- Pressure cylinder of a small nitrogen gas spring for stamping dies. Heights are from its foot.
- Stands in a 19.5 mm pocket, or hangs by a flange's 2 mm wire ring at 51.5 mm.
- Base plug: runs in a 15 mm bore, O-ring at 5 to 8 mm. It is pushed in 5 mm further during assembly, then rests on a split ring of 1.5 mm wire (15 mm mean diameter, at 2.6 mm) with up to 11.1 kN.
- Rod: 10.96 mm; its guide ring also runs in a 15 mm bore.
- Stop ring: 14.95 mm flange up to 52.5 mm, 14.04 mm press spigot above.
- Rod seal for a 14 mm seat, 54.5 to 57.5 mm; washer up to 58.5 mm.
- Press-in bush, 13.04 mm, 58.5 to 64.5 mm, pushed upward with up to 3.7 kN.
- Snap-in wiper: foot 14.2 x 1.1 mm from 65.7 mm, 12.6 mm wide above, top at 67.8 mm.
- 630 bar peak, 0 to 80 °C; 20,000 a year.

The pocket and the 15 mm bore leave room for a 19 mm body with a 2 mm wall. At 630 bar the hoop stress is 272 MPa, and up to 440 MPa under the flange groove, where the hone's run-out thins the wall, so I use tempered 42CrMo4, which yields at about 750 MPa.

Tube and head are one piece, turned from bar, which avoids a second sealed joint. The bores step from 15 to 14 to 13 mm, so everything but the wiper enters from below. They are honed, with a 0.8 mm run-out at each blind end. A 1.2 mm land stops the bush; 3.7 kN shears it at 76 MPa.

The lock ring groove is 16.5 mm across. Its inner flank slopes at 30° so that the plug's O-ring passes unhurt, and blends into the floor with R1. The flange groove and a like one near the foot leave as little as 59.8 mm² of wall, which takes 11.1 kN, or 186 MPa, when it hangs. Fatigue needs a test.

The part in build123d (millimetres):

```python
"""Body."""

from math import radians, tan
from build123d import *

EDGE = 0.3  # usual chamfer
BODY_D, BODY_L = 19, 67.5
TOP_CHAMFER = (0.6, 1)  # across, along
TOP_GROOVE = (BODY_L - 4, 0.8, 0.6)  # height, radius, depth
MOUNT_GROOVE = (BODY_L - 16, 1, 0.8)  # C-groove R1 for the wire ring of a mounting flange
BASE_GROOVE = (6, 1, 0.8)
MOUTH_D, MOUTH_L = 13, 0.6
WIPER_GROOVE_D, WIPER_GROOVE_W = 14, 1.2
LAND_D, LAND_L = 11.3, 1.2  # takes the thrust of the bush
BUSH_D, BUSH_L = 13, 6  # a step under the seal's seat, which the bush passes untouched
SEAT_D, SEAT_L = 14, 6  # holds washer, seal and stop ring
SEAT_LEAD = (0.1, 0.3)
BORE_D = 15
BORE_LEAD = (0.4, 1)
RUNOUT_DEPTH, RUNOUT_W = 0.05, 0.8  # for the hone, at the blind end of each bore
WIPER_Z = BODY_L - MOUTH_L - WIPER_GROOVE_W
LAND_Z = WIPER_Z - LAND_L
BUSH_Z = LAND_Z - BUSH_L
SHOULDER_Z = BUSH_Z - SEAT_L
BORES = ((BORE_D, 0, SHOULDER_Z), (SEAT_D, SHOULDER_Z, BUSH_Z), (BUSH_D, BUSH_Z, LAND_Z))  # diameter, from, to
WIRE_D = 1.5
RING_Z = 2.6
RING_FLAT, RING_RAMP = 0.5, 30  # the groove's floor, and its inner flank, which lets the plug's O-ring pass unhurt
RING_BLEND = 1  # rounds the floor into that flank: in a spring hung by a flange, this wall takes the plug's whole load at each stroke
RING_R = BORE_D / 2
RING_GROOVE_D = BORE_D + WIRE_D
RAMP_FOOT_Z = RING_Z + RING_FLAT + RING_BLEND * tan(radians(RING_RAMP / 2))
RAMP_Z = RAMP_FOOT_Z + WIRE_D / 2 / tan(radians(RING_RAMP))
UP = (Align.CENTER, Align.CENTER, Align.MIN)


def corners(sketch, *places):
    """The corners of a half section that lie at these (radius, height) places."""
    return [sketch.vertices().sort_by_distance((r, z, 0))[0] for r, z in places]


r, bore, seat, root = BODY_D / 2, BORE_D / 2, SEAT_D / 2, RING_GROOVE_D / 2
with BuildPart() as body:
    with BuildSketch(Plane.XZ) as half:
        Polygon((bore + BORE_LEAD[0], 0), (r - EDGE, 0), (r, EDGE),
                (r, BODY_L - TOP_CHAMFER[1]), (r - TOP_CHAMFER[0], BODY_L),
                (LAND_D / 2, BODY_L), (LAND_D / 2, LAND_Z), (BUSH_D / 2, LAND_Z), (BUSH_D / 2, BUSH_Z), (seat, BUSH_Z),
                (seat, SHOULDER_Z + SEAT_LEAD[1]), (seat + SEAT_LEAD[0], SHOULDER_Z), (bore, SHOULDER_Z),
                (bore, RAMP_Z), (root, RAMP_FOOT_Z), (root, RING_Z), (bore, RING_Z), (bore, BORE_LEAD[1]), align=None)
        fillet(corners(half, (root, RAMP_FOOT_Z)), RING_BLEND)
        with Locations((RING_R, RING_Z)):
            Circle(WIRE_D / 2, mode=Mode.SUBTRACT)
        for z, radius, depth in (TOP_GROOVE, MOUNT_GROOVE, BASE_GROOVE):
            with Locations((r - depth + radius, z)):
                Circle(radius, mode=Mode.SUBTRACT)
    revolve(axis=Axis.Z)
    for d, _, end in BORES:
        with Locations((0, 0, end - RUNOUT_W)):
            Cylinder(d / 2 + RUNOUT_DEPTH, RUNOUT_W, align=UP, mode=Mode.SUBTRACT)
    with Locations((0, 0, WIPER_Z)):
        Cylinder(WIPER_GROOVE_D / 2, WIPER_GROOVE_W, align=UP, mode=Mode.SUBTRACT)
        Cylinder(MOUTH_D / 2, WIPER_GROOVE_W + MOUTH_L, align=UP, mode=Mode.SUBTRACT)

result = body.part
```
